Inside a floor washer's upright body, this part ties the neck to the rear shell and carries the dirty-water tank (1.1 kg full). x is from the centreline, y forward of the tilt hinge, z from the floor.

- Neck: below z 147.5, fixings (±30.2, −15) and (±16.8, 12.6); a lifting jerk pulls 50 N. It comes up through this part's floor at z 137, 49 mm wide at y 0 and reaching y 15.5, with a 4.4 mm keel on to y 18.9.
- Rear shell, ABS: 6.2 mm bosses facing forward at y −30, x ±39.5, z 188, 290 and 396. Their spacing may differ from yours by 0.33%.
- Tank: slides in from the front, bottom at z 150.3, 91 mm wide there and 103 at the top, back at y −23 to −27. A latch holds only its top.
- Inlet seal: 32.8 mm, at (0, −3.6).
- Three 5 mm contact pins facing forward at z 416: x ±35.5, tips y −24.3; x 26, tip y −26.
- Battery behind, 66 mm wide, top at z 378, face at y −30; two of its screw heads, at x ±22, z 383, reach y −29.1. Roof at z 420.9.

300,000 a year.

The tank needs a back and a seat, and the neck needs something stiff to hang on. One PC-ABS moulding does both: a trough that follows the tank with 0.6 mm of room and a 2.2 mm wall, and a seat with a chin that closes the body's front below it. The trough's back just clears the battery.

Six hollow towers take the shell's bosses. Over the 208 mm from the lowest pair to the highest, 0.33% is 0.69 mm. So only the lowest collars are round, 6.6 mm. Those at z 290 are 7.2 mm high and those at z 396 are 7.8 mm, which gives 0.5 and 0.8 mm of room each way. All six still hold the shell sideways.

Four countersunk screws go down through the seat into the neck. A 32.2 mm hole squeezes the inlet seal. The seat falls 0.6° to the front for draft. A slit frees a 14 mm tongue in it, whose barb clicks under the tank and holds its foot.

The model, in CadQuery:

```python
"""Spine. The trough behind the dirty tank, its seat, and the chin under it."""

import math
import cadquery as cq

WALL = 2.5  # shells
THIN = 2.0  # tanks, ducts and small housings
RIB_DRAFT = 0.6  # ribs, bosses and bores
SCREW_D = 2.9
CLEAR = 3.3
BOSS = 6.2
WELL = 6.6
SEAT = 2.5  # plastic under a screw's head
LIP = 1.5  # tongues on the seams, and the collars in which towers take their bosses


def tan(degrees):
    return math.tan(math.radians(degrees))


def both(places):
    """These places, and their mirror images across x = 0."""
    return [(side * p[0], *p[1:]) for p in places for side in (1, -1)]


def whole(half):
    """A symmetric outline from its right half."""
    return [*half, *[(-x, y) for x, y in half[::-1]]]


KEEL_Y = 18.3
NECK_SCREWS = both([(30.2, -15), (16.8, 12.6)])
BODY_BOTTOM = 135
BODY = [(132, 38, -76, 47, 0, 2.5, 2.5), (135, 43, -72, 51, 0, 2.5, 2.5), (142, 50, -67.8, 56, 0, 2.5, 2.5), (152, 52.5, -66.9, 57.5, 0, 2.5, 2.5),
        (215, 54.7, -66.2, 58.3, 0, 2.5, 2.5), (320, 57.2, -65.6, 59.5, 0, 2.5, 2.5), (420, 58.3, -65.3, 60.5, 0, 2.5, 2.5), (466, 58.4, -65.3, 60.5, 0, 2.5, 2.5),
        (480, 55, -65.3, 57.5, 0, 2.5, 2.45), (496, 47.3, -63, 50, 0, 2.5, 2.3), (512, 42.4, -59.5, 45, 0, 2.4, 2.2), (535, 41.4, -58, 43.8, 0, 2.3, 2.2),
        (616, 40.2, -57, 42.5, 0, 2.3, 2.2)]
SEAT_Z = 150
ROOF_Z = 420.6
LID_TOP = 417.5
TANK_BOTTOM = SEAT_Z + 0.3
DIRTY_TANK = [(140, 45.3, -23.4, 56.3, 0, 3.5, 2.5), (430, 51.7, -26.9, 60.4, 0, 3.5, 2.5)]
RISER_Y = -3.6
TOE, TOE_BARB = (7, 24, 47), [(40.5, -1), (42.7, 1.2), (43.7, 1.2), (47, -1)]  # sprung tongue in the seat: half width, root and tip; y, and height over the tank's bottom
SPINE_SCREWS, SPINE_FACE = both([(39.5, z) for z in (188, 290, 396)]), -30
SPINE_PLAY, SPINE_SLOTS = 0.4, (0, 0, 0.6, 0.6, 1.2, 1.2)  # the lowest pair of towers locates the rear shell; the others are upright slots, so much longer than wide
ELECTRODES = [*both([(35.5, 16.5, -24.3)]), (26, -13, -26)]
PIN_Z = LID_TOP - 1.5


def boss(x, z, face, root, d=BOSS):
    """A boss from its face back to the wall that it stands on."""
    high = root - face
    return cq.Workplane(obj=cq.Solid.makeCone(d / 2, d / 2 + high * tan(RIB_DRAFT), high, cq.Vector(x, face, z), cq.Vector(0, 1, 0)))


def tower(face, root):
    """The profile of the hollow pillar that sinks a screw's head below the outside; its collar reaches past the joint face."""
    tip, r = face - LIP, (WELL + 3.2) / 2
    return [(0, tip), (r, tip), (r + (root - tip) * tan(RIB_DRAFT), root), (0, root)]


def well(face, mouth, play=0.2):
    """The profile of the head's well and the clearance hole in a tower, and the socket in its collar that centres the boss."""
    seat, tip, r = face + SEAT, face - LIP - 0.2, (BOSS + play) / 2
    socket = [(r + 0.6, tip), (r + 0.02, tip + 0.7), (r, face), (CLEAR / 2, face)]
    return [(0, tip), *socket, (CLEAR / 2, seat), (WELL / 2, seat), (WELL / 2 + (mouth - seat) * tan(RIB_DRAFT), mouth), (0, mouth)]


def slotted(at, profile, long):
    """A profile of (radius, y) revolved about the level axis through at (x, z), and drawn out upright into a slot."""
    flat = cq.Workplane("XY").polyline(profile).close()
    if not long:
        return flat.revolve(360, (0, 0, 0), (0, 1, 0)).translate((at[0], 0, at[1]))
    lower = flat.revolve(180, (0, 0, 0), (0, 1, 0)).translate((0, 0, -long / 2))
    middle = cq.Workplane("XY").polyline(whole(profile[1:-1])).close().extrude(long / 2, both=True)
    return middle.union(lower).union(lower.mirror("XY")).translate((at[0], 0, at[1]))


def sunk(at, face, back, d=SCREW_D):
    """A countersunk clearance hole (ISO 7050 head)."""
    head, hole = d * 0.95, d / 2 + 0.15
    profile = [(0, face + 1), (head, face + 1), (head, face - 0.2), (hole, face - (0.2 + head - hole)), (hole, back), (0, back)]
    return cq.Workplane("XZ").polyline(profile).close().revolve(360, (0, 0, 0), (0, 1, 0)).translate((at[0], at[1], 0))


def section(z, half, rear, front, mid, n_rear, n_front, lean=1.5):
    """A level outline, widest at y = mid, with superelliptic halves that lean in from there for draft."""
    edges = []
    for deep, power in ((rear - mid, n_rear), (front - mid, n_front)):
        inward = tan(lean) * abs(deep)
        fine = []
        for k in range(401):
            t = k * math.pi / 400
            rise = abs(math.sin(t)) ** (2 / power) if 0 < k < 400 else 0
            x = (half - inward * rise) * math.copysign(abs(math.cos(t)) ** (2 / power), math.cos(t))
            fine.append(cq.Vector(x, mid + deep * rise, z))
        run = [0]
        for a, b in zip(fine, fine[1:]):
            run.append(run[-1] + (b - a).Length)
        points, i = [fine[0]], 0
        for k in range(1, 12):
            s = run[-1] * k / 12
            while run[i + 1] <= s:
                i += 1
            points.append(fine[i] + (fine[i + 1] - fine[i]) * ((s - run[i]) / (run[i + 1] - run[i])))
        points.append(fine[-1])
        ways = [cq.Vector(-inward, way * deep, 0).normalized() * (run[-1] / 12) for way in (1, -1)]
        edges.append(cq.Edge.makeSpline(points, tangents=ways, parameters=list(range(13)), scale=False))
    return cq.Wire.assembleEdges(edges)


def even(rows, count):
    """Rows at even steps, on curves that pass through the given ones and never overshoot them."""
    steps = [math.hypot(b[0] - a[0], 2 * (b[1] - a[1])) for a, b in zip(rows, rows[1:])]
    rates = [[(v - u) / h for u, v in zip(a, b)] for a, b, h in zip(rows, rows[1:], steps)]
    slopes = [rates[0], *([2 * p * q / (p + q) if p * q > 0 else 0 for p, q in zip(a, b)] for a, b in zip(rates, rates[1:])), rates[-1]]
    out = []
    for i in range(count):
        s, k = i * sum(steps) / (count - 1), 0
        while k < len(steps) - 1 and s > steps[k]:
            s, k = s - steps[k], k + 1
        t, h = s / steps[k], steps[k]
        out.append([(1 + 2 * t) * (1 - t) ** 2 * a + t * (1 - t) ** 2 * h * p + t * t * (3 - 2 * t) * b + t * t * (t - 1) * h * q for a, b, p,
                    q in zip(rows[k], rows[k + 1], slopes[k], slopes[k + 1])])
    return out


def lofted(rows, wall=0.0, count=0, past=0.0):
    """A smooth body through rows (z, half width, rear y, front y, widest y, fullness at the rear, at the front); with wall, the room inside it."""
    rows = even(rows, count) if count else rows
    wires = []
    for k, (z, half, rear, front, *rest) in enumerate(rows):
        a, b = rows[max(k - 1, 0)], rows[min(k + 1, len(rows) - 1)]
        side, back, fore = (wall * min(math.hypot(1, (b[i] - a[i]) / (b[0] - a[0])), 1.6) for i in (1, 2, 3))
        wires.append(section(z + past * ((k == len(rows) - 1) - (k == 0)), half - side, rear + back, front - fore, *rest))
    return cq.Workplane(obj=cq.Solid.makeLoft(wires, len(wires) == 2))


def across(points, half=90):
    """An outline of (y, z), extruded to both sides of x = 0."""
    return cq.Workplane("YZ").polyline(points).close().extrude(half, both=True)


def body_shape(inset=0.0):
    """The body with its drafted floor."""
    floor = BODY_BOTTOM + inset / math.cos(math.radians(RIB_DRAFT))
    rise = 80 * tan(RIB_DRAFT)
    side = [(0, floor), (80, floor + rise), (80, 630), (-80, 630), (-80, floor + rise)]
    return lofted(BODY, inset, 56, past=inset).intersect(across(side, 80))


def seat_slab(low, high):
    """A slab parallel to the dirty tank's seat, which falls to the front by its draft."""
    fall = 90 * tan(RIB_DRAFT)
    return across([(-90, SEAT_Z + low + fall), (90, SEAT_Z + low - fall), (90, SEAT_Z + high - fall), (-90, SEAT_Z + high + fall)])


def below_roof():
    """All under the roof of the dirty tank's bay, with draft toward the front."""
    return across([(-90, 100), (90, 100), (90, ROOF_Z - 90 * tan(0.55)), (-90, ROOF_Z + 90 * tan(0.55))])


BAY_GAP, BAY_WALL = 0.6, 2.2

bay, behind = lofted(DIRTY_TANK, -BAY_GAP), lofted(DIRTY_TANK, -BAY_GAP - BAY_WALL)

# the chin
spine = body_shape().intersect(cq.Workplane(origin=(-90, 0, 100)).box(180, 90, 70, centered=False)).cut(seat_slab(0, 40))
spine = spine.cut(body_shape(WALL).intersect(seat_slab(-30, -WALL)))

# the trough, with its flanges, towers and bosses
trough = behind.intersect(cq.Workplane(origin=(-90, -90, 100)).box(180, 90, 340, centered=False))
trough = trough.union(body_shape(WALL + 0.2).intersect(cq.Workplane(origin=(-90, -THIN, 140)).box(180, THIN, 300, centered=False)))
for at, long in zip(SPINE_SCREWS, SPINE_SLOTS):
    trough = trough.union(slotted(at, tower(SPINE_FACE, -12), long))
for x, _, end in ELECTRODES:
    trough = trough.union(boss(x, PIN_Z, end - 8, -15, 8))
trough = trough.intersect(seat_slab(-WALL, 300)).intersect(below_roof()).cut(bay.intersect(seat_slab(0, 300)))
spine = spine.union(trough)

for at, long in zip(SPINE_SCREWS, SPINE_SLOTS):
    spine = spine.cut(slotted(at, well(SPINE_FACE, -8, SPINE_PLAY), long))
spine = spine.cut(cq.Workplane(origin=(0, RISER_Y, SEAT_Z - 5)).circle(32.2 / 2).extrude(7))
for at in NECK_SCREWS:
    spine = spine.cut(sunk(at, SEAT_Z - at[1] * tan(RIB_DRAFT) - 0.05, SEAT_Z - 4))
spine = spine.cut(cq.Workplane("XZ", origin=(0, -15, 0)).pushPoints([(x, PIN_Z) for x, *_ in ELECTRODES]).circle(2.5).extrude(25))  # the level pins

toe_half, toe_root, toe_tip = TOE
toe_gap = whole([(toe_half, toe_tip), (toe_half, toe_root), (toe_half + 1.2, toe_root), (toe_half + 1.2, toe_tip + 1.2)])
spine = spine.cut(cq.Workplane(origin=(0, 0, SEAT_Z - 4)).polyline(toe_gap).close().extrude(5))
spine = spine.union(across([(y, TANK_BOTTOM + z) for y, z in TOE_BARB], toe_half))  # clicks into the tank's bottom

neck = whole([(26.4, -1), (17.6, 12.6), (7, 17), (2.8, 17.4), (2.6, KEEL_Y + 1.1)])
spine = spine.cut(cq.Workplane(origin=(0, 0, 130)).polyline(neck).close().extrude(9))  # the neck and its keel

result = spine
```
